- The part is the left leg of a 93 mm dancing figure. It swings sideways and carries half the body.
- Datum: hip axis, along y, leg hanging plumb. x outward, y back, z up, in mm.
- Hip post: fixed, tapering from 4.48 at y = -10.6 to 4.07 at y = 10.6. Body faces stand at y = ±10.75.
- Drive pin: 3.2 across, y = -10.8 to -8.4, 10 from the hip axis and 15° outward of straight up.
- Drive unit: fills y = -8.4 to 8.35 above the hip. At assembly a drum of 6.6 radius, centred at x = -8, z = 5.5, slides in from behind, past the leg.
- Body floor at z = -5: opening x = -6.2 to 9, y = ±12.3.
- Motion: upright to 31° outward. Against the table the leg leans 5 to 25°, and the hip stands 29 above it.
- Loads: 30 N down; 20 N sideways at the foot, which puts 59 N on the drive pin.
- Desk use; 100,000 a year.

The foot should roll, not scrape, so the sole's inner edge is an arc of 7 mm radius that runs from 3 to 28°, a little past the lean it sees.

Two ears ride on the post, with bores of 4.7 in front and 4.3 behind to follow its taper. The front ear grows into the lever for the drive pin. Across its bore 59 x 10 = 590 N·mm meets a section modulus of about 23 mm³, so 26 MPa, which ABS bears. The rear ear has a radius of only 3.05, because the drum passes 9.7 mm from the hip axis and leaves 3.1.

I mould it in ABS, hollowed from the inner side, where it is least seen. That leaves an outer wall of 1.6 mm above the foot, which cools without sinks. At the knee a rib between the two hollows stiffens the leg. Draft thickens it toward its root, and over 1.0 mm there it marks such a wall. A rib 1.1 mm wide at its open edge would reach 1.4, so mine goes from 0.7 to 1.0, and its edges are rounded by only 0.25 mm. A solid foot would be worse: its toe, 9 mm long and 6 thick, would sink and cool slowly. So a third slide cores the foot from below to walls of about 2 mm. The crease between toe and shin stays 3 mm thick; it may sink a little, where the corner hides it. The slope above the heel stays 2.8 mm thick and may sink a little too, with no corner to hide it. The lower hollow ends at z = -24, above this core. Run down to -26.2, it would leave the foot's outer side 3.8 mm thick, which would sink, yet has no room for a core between two such walls.

Three cross ribs, 1.2 mm thick at the root, carry the rolling edge together with the walls of toe and heel. They may mark the floor over them, which is 1.7 mm thick, but only inside the lower hollow. At 25° the table bears 8.3 mm inward of the leg's outer wall, and 30 x 8.3 = 249 N·mm. The ribs alone, with the floor over them, have 3 x 1.1 x 5.4² / 6 = 16 mm³, so 16 MPa, which ABS bears. The hollows open sideways, so the ears' bores need a slide at front and rear.

The model, in build123d:

```python
"""Left leg."""

import functools
import math
from bisect import bisect
from itertools import accumulate
from build123d import *

def tan(angle):
    return math.tan(math.radians(angle))


def polar(radius, angle):
    return radius * math.cos(math.radians(angle)), radius * math.sin(math.radians(angle))


DRAFT = 1.0
LEAD_IN = 0.3
INSIDE_R = 0.5  # in the corners of moulded rooms
HIP_X = 8  # from the body's middle to the hip axis; here it only reaches past the sole's outer edge
BELLY = 17.8
SPLAY = 15
LEG_ROWS = [(0, -10.4, 10.4, -4.9, 4.9, 6), (3.4, -10.4, 10.3, -4.9, 4.9, 6), (5.2, -10.6, 9.3, -4.9, 4.9, 6), (8, -11.6, 7.1, -4.9, 4.9, 6),
            (10.8, -12.7, 5, -4.9, 4.9, 6), (12.2, -13, 4.4, -4.9, 4.9, 6), (13.7, -12.5, 4.8, -4.9, 4.9, 6), (17.2, -10.5, 7, -4.9, 4.9, 6),
            (20.6, -8.6, 9.2, -4.9, 4.9, 6), (22, -8.3, 10.1, -4.9, 4.9, 6), (23, -9.2, 10.7, -5, 5, 5.5), (23.6, -11.8, 11.2, -5.3, 5.3, 4.5),
            (24.4, -13.6, 11.9, -6, 6, 4), (25.6, -14.9, 13, -6.7, 6.7, 3.8), (26.8, -15.5, 14, -6.9, 7.1, 3.8), (27.9, -15.6, 14.6, -6.7, 7.2, 3.8),
            (29, -15.3, 14.3, -5.4, 7, 3.8), (29.6, -14.4, 13.4, -3.2, 6, 3.8)]
LEG_L = 29.5
ROCKER_AT, ROCKER_R, ROCKER_ARC = (-1.2, -22.45), 7, (3, 28)  # the sole's inner edge, which rolls on the table and is straight from toe to heel
# the two hollows of the inner side, as (y, z); draft thickens the knee's rib between them to 1.0 at its root
THIGH_HOLLOW = [(-8.9, 2), (-8.9, -4.8), (-11.4, -11.8), (3, -11.8), (8.9, -3), (8.9, 2)]
SHIN_HOLLOW = [(-11.4, -12.4), (-6.8, -20.8), (-6.8, -24), (9.4, -24), (3, -12.4)]
HOLLOW_X, HOLLOW_R, HOLLOW_EDGE = (-7.5, 3.3), 0.8, 0.25
# the foot's core, from its roof down past the sole, in the same order as LEG_ROWS
FOOT_ROWS = [(25.6, -11.3, 10.3, -4.4, 4.4, 4), (27.3, -13.3, 11.9, -4.9, 5, 3.8), (30, -13.4, 12.4, -5, 5.1, 3.8)]
FOOT_RIBS_Y, FOOT_RIB_W = (-5.8, -0.4, 5), 1.2  # cross ribs that carry the rolling edge; the width is at the roof
EAR_R, REAR_EAR_R, EAR_Y = 4.7, 3.05, (8.6, 10.6)
EAR_BORES = (4.7, 4.3)  # front and rear, on the tapered post
LEVER, LEVER_R = 10, 2.9  # upright when the leg leans outward by SPLAY
YOKE_PIN_D = 3.2
RUNNING = 0.2  # clearance of moulded pins


def Round(d, y0, y1, draft=0.0, mode=Mode.ADD):
    """A boss, pin or hole along y: d across at y0, and narrower by its draft at y1."""
    plane, length = Plane((0, y0, 0), x_dir=(1, 0, 0), z_dir=(0, y1 - y0, 0)), abs(y1 - y0)
    solid = Solid.make_cone(d / 2, d / 2 - length * tan(draft), length, plane) if draft else Solid.make_cylinder(d / 2, length, plane)
    return BasePartObject(part=solid, mode=mode)


def Bore(d, y0, y1, draft=0.0, lead=LEAD_IN, mode=Mode.SUBTRACT):
    """A hole along y with a lead-in at its mouth y0."""
    way, r = math.copysign(1, y1 - y0), d / 2
    outline = [(0, y0), (r + lead, y0), (r, y0 + way * lead), (r - abs(y1 - y0) * tan(draft), y1), (0, y1)]
    return BasePartObject(part=Solid.revolve(Face(Wire.make_polygon(outline)), 360, Axis.Y), mode=mode)


def across(y):
    """The plane for a sketch in (x, z); a positive extrusion runs toward the face."""
    return Plane.XZ.offset(-y)


def spots(*places):
    return Locations(*[(x, 0, z) for x, z in places])


def oval(a, b, fullness, count):
    """A section with half axes a and b; fullness 2 is an ellipse, 6 nearly a rectangle."""
    fine = [Vector(*(math.copysign(abs(v) ** (2 / fullness), v) * half for v, half in zip(polar(1, k / 2), (a, b)))) for k in range(721)]
    run = [0, *accumulate((q - p).length for p, q in zip(fine, fine[1:]))]
    marks = [(bisect(run, s := run[-1] * k / count) - 1, s) for k in range(count)]
    points = [fine[i] + (fine[i + 1] - fine[i]) * ((s - run[i]) / (run[i + 1] - run[i])) for i, s in marks]
    return Face(Wire([Edge.make_spline(points, periodic=True, parameters=list(range(count + 1)))]))


def even(rows, count):
    """Rows at even steps, on curves through the given ones that never overshoot them."""
    steps = [math.dist(a[:5], b[:5]) for a, b in zip(rows, rows[1:])]
    rates = [[(v - u) / h for u, v in zip(a, b)] for a, b, h in zip(rows, rows[1:], steps)]
    slopes = [rates[0], *([2 * p * q / (p + q) if p * q > 0 else 0 for p, q in zip(a, b)] for a, b in zip(rates, rates[1:])), rates[-1]]
    out = []
    for i in range(count):
        s, k = i * sum(steps) / (count - 1), 0
        while k < len(steps) - 1 and s > steps[k]:
            s, k = s - steps[k], k + 1
        t, h = s / steps[k], steps[k]
        out.append([(1 + 2 * t) * (1 - t) ** 2 * a + t * (1 - t) ** 2 * h * p + t * t * (3 - 2 * t) * b + t * t * (t - 1) * h * q
                    for a, b, p, q in zip(rows[k], rows[k + 1], slopes[k], slopes[k + 1])])
    return out


LEVER_END = polar(LEVER, 90 - SPLAY)


@functools.cache
def leg_hollows():
    with BuildPart() as hollows:
        for outline in (THIGH_HOLLOW, SHIN_HOLLOW):
            with BuildSketch(Plane.YZ.offset(HOLLOW_X[0])) as hollow:
                Polygon(*outline, align=None)
                fillet(hollow.vertices(), HOLLOW_R)
            extrude(amount=HOLLOW_X[1] - HOLLOW_X[0], taper=DRAFT)
        fillet(hollows.edges().group_by(Axis.X)[-1], INSIDE_R)
    return hollows.part


def foot_core():
    """What a slide from below leaves open in the foot, between its cross ribs."""
    roof, low = -FOOT_ROWS[0][0], -LEG_L - 1
    with BuildPart() as core:
        loft([Pos((x0 + x1) / 2, (y0 + y1) / 2, -w) * oval((x1 - x0) / 2, (y1 - y0) / 2, n, 32) for w, y0, y1, x0, x1, n in even(FOOT_ROWS, 12)])
        with BuildSketch(Plane.YZ.offset(-HIP_X)):  # the ribs, thinner toward the sole for draft
            for y in FOOT_RIBS_Y:
                Polygon(*[(y + side * (FOOT_RIB_W / 2 + (z - roof) * tan(DRAFT)), z) for z, side in ((low, -1), (low, 1), (0, 1), (0, -1))], align=None)
        extrude(amount=2 * HIP_X, mode=Mode.SUBTRACT)
    return core.part


def between_ears():
    """The room over the hip line, between the ears."""
    half, length = -THIGH_HOLLOW[0][0], 16
    with BuildPart() as room:
        with BuildSketch(Plane.XY):
            Polygon((HOLLOW_X[0], -half), (HOLLOW_X[0] + length, -half + length * tan(DRAFT)), (HOLLOW_X[0] + length, half - length * tan(DRAFT)), (HOLLOW_X[0], half), align=None)
        extrude(amount=LEVER + EAR_R)
    return room.part


def ear_outline(y, lever):
    with BuildSketch(across(y)) as outline:
        Circle(EAR_R if lever else REAR_EAR_R)
        if lever:
            lean = math.degrees(math.asin((EAR_R - LEVER_R) / LEVER))
            sides = [(polar(EAR_R, a), tuple(map(sum, zip(LEVER_END, polar(LEVER_R, a))))) for a in (lean - SPLAY, 180 - lean - SPLAY)]
            Polygon(*sides[0], *sides[1][::-1], align=None)
            with Locations(LEVER_END):
                Circle(LEVER_R)
    return outline.sketch


@functools.cache
def make_left_leg():
    with BuildPart() as leg:
        loft([Pos((x0 + x1) / 2, (y0 + y1) / 2, -w) * Rot(0, 0, 180) * oval((x1 - x0) / 2, (y1 - y0) / 2, n, 32) for w, y0, y1, x0, x1, n in even(LEG_ROWS, 48)])
        with BuildSketch(across(0)):  # the rocker, and draft from the sole's middle
            start, middle, end = (Vector(ROCKER_AT) + Vector(polar(ROCKER_R, -90 - a)) for a in (ROCKER_ARC[0], SPLAY, ROCKER_ARC[1]))
            run_out = end + Vector(polar(ROCKER_R, 180 - ROCKER_ARC[1]))
            with BuildLine():
                ThreePointArc(start, middle, end)
                Polyline(end, run_out, (run_out.X, -LEG_L - 1), (HIP_X, -LEG_L - 1), (HIP_X, HIP_X * tan(DRAFT) - LEG_L), (0, -LEG_L), start)
            make_face()
        extrude(amount=BELLY, both=True, mode=Mode.SUBTRACT)
        extrude(ear_outline(-EAR_Y[0], lever=True), amount=EAR_Y[1] - EAR_Y[0])
        extrude(ear_outline(EAR_Y[1], lever=False), amount=EAR_Y[1] - EAR_Y[0])
        add(leg_hollows() + between_ears(), mode=Mode.SUBTRACT)
        fillet(leg.edges(Select.NEW).filter_by(lambda e: e.center().X < HOLLOW_X[0] / 2 and e.center().Z < -1), HOLLOW_EDGE)
        add(foot_core(), mode=Mode.SUBTRACT)
        for side, bore in zip((-1, 1), EAR_BORES):
            Bore(bore, side * EAR_Y[1], side * (EAR_Y[0] - 1), lead=0.1)
        with spots(LEVER_END):
            Round(YOKE_PIN_D + RUNNING, -EAR_Y[1], 1 - EAR_Y[0], mode=Mode.SUBTRACT)
    return leg.part


result = make_left_leg()
```
